A night camera, a flashlight and a water nozzle, 0.7 kg in all, ride on one shelf that tilts with a robot's head. The shelf hangs on one side only, from an upright cheek 32 mm wide and 6 mm thick. From the cheek's outer face, a clamp block under the shelf has two M4 threads at 12 mm, 28 mm apart and central on the cheek, and the block ends at 18 mm. The load's centre lies about 84 mm from that face. The camera is held by a 1/4-20 screw from below, the lamp's clamp and the nozzle by M5 screws. Each should move some 80 mm fore and aft, and sideways too, to balance the head. Rough lawn can triple the loads. One shelf is made a year.

Adjustment decides the shape: a flat plate with seven parallel slots, each allowing 84 mm of travel, 13 mm apart. They are 6.6 mm wide, which passes the 6.35 mm camera screw and is still covered by an M5 head.

The plate is 110 × 130 mm and 5 mm thick, laser-cut from 6061-T6 and painted black. The weak line is the slot nearest the cheek, 32 mm from its outer face, where only 19.4 mm of width is left. With the load 52 mm farther out and tripled, the moment is 3 × 0.7 × 9.81 × 52 = 1070 N mm, and the stress 13 MPa. The thickness therefore serves stiffness more than strength.

A notch of 34 × 6.5 mm lets the plate reach around the cheek with 1 mm on each side. Two 4.5 mm holes take the clamp block's screws.

The part in CadQuery (millimetres):

```python
"""Platform. x points forward from the cheek's middle, y from the cheek toward the load, z up from the plate's underside; the cheek's outer face is at y = -84.1."""

import cadquery as cq

CLEAR = {3: 3.4, 4: 4.5, 5: 5.5, 6: 6.6, 8: 9}  # clearance holes by thread
LEG_AT = 102.5
GEAR_LIFT = 7
GEAR_W = 6.4
GEAR_HUB_T = 5
Z_HUB_FACE = GEAR_LIFT + GEAR_W + GEAR_HUB_T
Y_CHEEK = -(LEG_AT - Z_HUB_FACE)  # the cheek's outer face
CRADLE_W = 32
CRADLE_T = 6
DECK_X0 = -68
DECK_X1 = 42
DECK_Y1 = 46
DECK_T = 5
SLOT_W, SLOT_PITCH, SLOT_X0, SLOT_X1, SLOTS = 6.6, 13, -56, 28, (-4, -3, -2, -1, 0, 1, 2)
BLOCK_W = 18
BLOCK_SCREW = 14


def about(at, points):
    return [(at[0] + x, at[1] + y) for x, y in points]


Y_BLOCK = Y_CHEEK + BLOCK_W / 2
BLOCK_SCREWS = [(s * BLOCK_SCREW, CRADLE_T / 2) for s in (-1, 1)]

notch = (
    cq.Workplane("XY")
    .center(0, Y_CHEEK)
    .rect(CRADLE_W + 2, 2 * CRADLE_T + 1)
    .extrude(DECK_T)
)
slots = (
    cq.Workplane("XY")
    .pushPoints([((SLOT_X0 + SLOT_X1) / 2, k * SLOT_PITCH) for k in SLOTS])
    .slot2D(SLOT_X1 - SLOT_X0 + SLOT_W, SLOT_W)
    .extrude(DECK_T)
)
screw_holes = (
    cq.Workplane("XY")
    .pushPoints(about((0, Y_BLOCK), BLOCK_SCREWS))
    .circle(CLEAR[4] / 2)
    .extrude(DECK_T)
)

platform = (
    cq.Workplane("XY")
    .box(DECK_X1 - DECK_X0, DECK_Y1 - Y_CHEEK, DECK_T, centered=False)
    .translate((DECK_X0, Y_CHEEK, 0))
    .cut(notch)
    .edges("|Z")
    .fillet(1.5)
    .cut(slots)
    .cut(screw_holes)
)

result = platform
```
